Each of a scrubber's two brush rollers is driven by a toothed belt on the outside of a steel end plate. Wet grit and fingers must stay out of it.

Measure from the roller's axis on the plate's outer face, u across and v up. The belt runs round a pulley here, 40 mm across over the belt, and a small one at v 77, which shifts by 1.5 mm either way for tension. A bearing flange of 25 mm radius surrounds the axis, cut flat 20.5 mm below it. Motor screws with 7 mm heads stand 23.6 mm to each side of, above and below the small pulley's centre. Nothing stands more than 24 mm off the plate. M4 threads are at (−37, 62) and (37, 88).

The floor is 35 mm below the axis; keep 10 mm clear of it. We need 4,000 a year.

Floor and belt rule the lower end. The cover ends 24 mm below the axis, which leaves 11 mm to the floor. With a 2 mm wall its inside clears the flange's flat by 1.5 mm at the plate.

The running belt needs that depth. The draft takes 0.6 mm by the belt's outer edge, 22 mm off the plate, and leaves a gap of 1.4 mm. A cover that ended level with the plate, at v −23, would leave only 0.4 mm; the screw holes' play of 0.25 mm and the moulding's scatter can use that up, and the belt then rubs. At the lower end 1 mm of the wall's thickness still bears on the plate.

In outline it widens upward, from 56 mm at the roller to 63 mm at the top, because the motor's screw heads need more width than the belt does. The top edge at v 110 clears them with the motor at the end of its travel. It is 28 mm deep, so 2 mm remain over shafts and pulleys.

ABS suits it: it is a light guard that bears no load, and at 4,000 a year a small mould pays. The walls draft by 1.5° and the outer edges have 4 mm radii. Two ears, 3 mm thick with 4.5 mm holes, lie flat on the plate over its threads.

The model, in CadQuery:

```python
"""Belt cover."""

import math
import cadquery as cq

KEEL = 23
BELT_COVER_SCREWS = [(-37, 62), (37, 88)]

low = -KEEL - 1  # just below the plate's end, so that the drafted wall clears the belt
high = 110
depth, wall, edge = 28, 2, 4
ear_r = 5


def tan(a):
    return math.tan(math.radians(a))


def outline(grow=0):
    """The cover's rounded outline; grow moves every side outward."""
    slope = (31.5 - 28) / (high - low)
    y0, y1 = low - grow, high + grow
    x0, x1 = (28 + slope * (y - low) + grow * math.hypot(1, slope) for y in (y0, y1))
    return (
        cq.Sketch()
        .polygon([(-x0, y0), (x0, y0), (x1, y1), (-x1, y1), (-x0, y0)])
        .vertices("<Y")
        .fillet(16 + grow)
        .reset()
        .vertices(">Y")
        .fillet(6 + grow)
        .reset()
    )


def prism(start, end, draft, grow=0):
    """The outline from start to end along Z. It has its size at Z = 0, and narrows upward by draft."""
    sections = [
        outline(grow - z * tan(draft)).moved(cq.Location(cq.Vector(0, 0, z)))
        for z in (start, end)
    ]
    return cq.Workplane("XY").placeSketch(*sections).loft(ruled=True)


hull = prism(0, depth, 1.5).faces(">Z").edges().fillet(edge)
room = prism(-1, depth - wall, 1.5, -wall).faces(">Z").edges().fillet(edge - wall)

# an ear for each screw, reaching into the wall
ears = (
    cq.Workplane("XY")
    .pushPoints([(u - math.copysign(3, u), v) for u, v in BELT_COVER_SCREWS])
    .rect(2 * ear_r + 6, 2 * ear_r)
    .extrude(3)
    .edges("|Z")
    .fillet(ear_r - 1)
)
screws = cq.Workplane("XY").pushPoints(BELT_COVER_SCREWS).circle(4.5 / 2).extrude(12, both=True)

result = hull.union(ears).cut(screws).cut(room)
```
